A two-speed gear in a prosthetic hand changes down by itself when the load rises. This piece drags the ring gear round with the input shaft. It must slip at about 50 N mm and keep three rollers ready to wedge the ring gear. Depths start at the shaft's steel shoulder.

- Shaft: 5 mm. A 10 mm steel washer, turning with it, presses the piece on the shoulder with 48 N; the washer starts at 0.9 mm.
- Drum bore: 18 mm.
- Ring gear: hub from 2.4 to 5.5 mm, 6.2 mm radius, with three lobes 4.4 mm wide in line with the rollers, each with a flat 5.93 mm from the axis on which its roller wedges; a full disc follows.
- Rollers: 3 × 3 mm, 7.46 mm from the axis, 120° apart.
- Springs: one on each side of every roller, 1.4 mm across, 4.2 mm long as fitted.
- Turned either way, it meets a roller after 6° and the hub after 12°.
- Grease; 1,000 yearly.

Slip torque decides the material. Phosphor bronze runs between two steel faces without seizing. With μ near 0.13 in grease and a mean radius of about 4 mm, 48 N × 2 × 0.13 × 4 = 50 N mm. The friction value is to be tested.

The piece is turned as a cup with a 0.9 mm web, and its recess of 10.4 mm takes the washer. Three claws are then milled from the rim. They are 2.9 mm long and end 0.2 mm short of the ring gear's disc. At 17.7 mm across they clear the drum by 0.15 mm all round.

Each claw flank has two steps. The outer nose meets a roller after 6°, and the inner foot meets the hub after 12°, so the roller is pushed loose before the hub is driven.

Six pockets, 1.6 mm wide, guide the 1.4 mm springs. The nose arrives before a spring is crushed.

The model, in FreeCAD:

```python
"""Shift cage. The shaft's shoulder is at z = -7.6, and depths from it run toward +z.
Dragged round by the input shaft, its claws take the ring gear along: fast gear, 1:1. At 0.75 N m on the fingers it slips, and the ring gear,
pushed backward, wedges at once and at any angle on the rollers that the cage's springs hold ready: force gear, 5:1.
The springs lie in pockets; turned back, the cage meets a wedged roller with its nose, when they have given by 0.75."""

import math
import FreeCAD as App
import Part
from FreeCAD import Vector


def polar(radius, angle, centre=(0, 0)):
    return centre[0] + radius * math.cos(math.radians(angle)), centre[1] + radius * math.sin(math.radians(angle))


DRUM_BORE = 18
DRIVER_X = (-12.7, -10.7)
WEDGE_D, WEDGE_L, WEDGE_ANGLE = 3, 3, 8
WEDGE_R = (DRUM_BORE - WEDGE_D) / 2
RAMP = WEDGE_R * math.cos(math.radians(WEDGE_ANGLE)) - WEDGE_D / 2
ARMS, CLAW_R = (0, 120, 240), DRUM_BORE / 2 - 0.15
LOCK_X = (DRIVER_X[1], -7.6)
DRAG_D = 5
DRAG_SPRING = (10, 5.2, 0.25, 0.4)
DRAG_X = LOCK_X[1] + 0.9
SHIFT_X = (-5.2, -2.1)
SHIFT_LOBE = 2.2
SHIFT_NOSE_R = 6.75
SHIFT_ROLLER_R = RAMP + WEDGE_D / 2 + 0.03
SHIFT_PLAY, SHIFT_LAG = 6, 12  # degrees each way until a claw's nose meets its roller, and until its foot meets the hub
SHIFT_SPRING = {"wire": 0.15, "outer": 1.4, "active_coils": 11, "free_length": 5.8, "fitted_length": 4.2}  # 0.2 to 0.56 N, 620 MPa at most
SHIFT_POCKET_W, SHIFT_POCKET_X, SHIFT_POCKET_WAY = 1.6, -4.1, 111  # the springs' pockets: width, floor, and angle to the roller's radius
ORIGIN, AXIS = Vector(0, 0, 0), Vector(0, 0, 1)

recess, half = DRAG_SPRING[0] / 2 + 0.2, SHIFT_POCKET_W / 2
steps = ((SHIFT_PLAY, DRUM_BORE / 2, WEDGE_D / 2), (SHIFT_PLAY, SHIFT_NOSE_R, WEDGE_D / 2),  # the nose
         (SHIFT_LAG, SHIFT_NOSE_R, SHIFT_LOBE), (SHIFT_LAG, 3, SHIFT_LOBE))  # the foot
flank = [polar(beside, lean + 90, polar(out, lean)) for lean, out, beside in steps]
end = WEDGE_D / 2 + SHIFT_SPRING["fitted_length"] - math.sqrt(half ** 2 - (SHIFT_SPRING["outer"] / 2) ** 2)

# the gap between two claws, round the roller at angle 0
outline = flank + [(u, -v) for u, v in flank[::-1]] + [(DRUM_BORE, 0)]
points = [Vector(u, v, SHIFT_X[0]) for u, v in outline]
gap = Part.Face(Part.makePolygon(points + points[:1])).extrude(Vector(0, 0, SHIFT_X[1] - SHIFT_X[0]))
foot_edges = [e for e in gap.Edges if abs(abs(e.CenterOfMass.y) - flank[2][1]) < 1e-3]
gap = gap.makeFillet(half, foot_edges)

# a spring's pocket, along x from the roller's centre
a, b = Vector(0, -half, SHIFT_POCKET_X), Vector(end, -half, SHIFT_POCKET_X)
c, d = Vector(end, half, SHIFT_POCKET_X), Vector(0, half, SHIFT_POCKET_X)
pocket = Part.Face(Part.Wire([
    Part.LineSegment(a, b).toShape(),
    Part.Arc(b, Vector(end + half, 0, SHIFT_POCKET_X), c).toShape(),
    Part.LineSegment(c, d).toShape(),
    Part.LineSegment(d, a).toShape(),
])).extrude(Vector(0, 0, SHIFT_X[1] - SHIFT_POCKET_X))

top = SHIFT_X[0] + WEDGE_L - 0.1
part = Part.makeCylinder(CLAW_R, top - LOCK_X[1], Vector(0, 0, LOCK_X[1]))
part = part.cut(Part.makeCylinder(recess, top + 1 - DRAG_X, Vector(0, 0, DRAG_X)))
part = part.cut(Part.makeCylinder((DRAG_D + 0.1) / 2, top + 2 - LOCK_X[1], Vector(0, 0, LOCK_X[1] - 1)))
for arm in ARMS:
    part = part.cut(gap.rotated(ORIGIN, AXIS, arm))
for arm in ARMS:
    for side in (-1, 1):
        way = (App.Placement(ORIGIN, App.Rotation(AXIS, arm))
               * App.Placement(Vector(SHIFT_ROLLER_R, 0, 0), App.Rotation(AXIS, side * SHIFT_POCKET_WAY)))
        part = part.cut(pocket.transformed(way.toMatrix()))

result = part
Part.show(result)
```
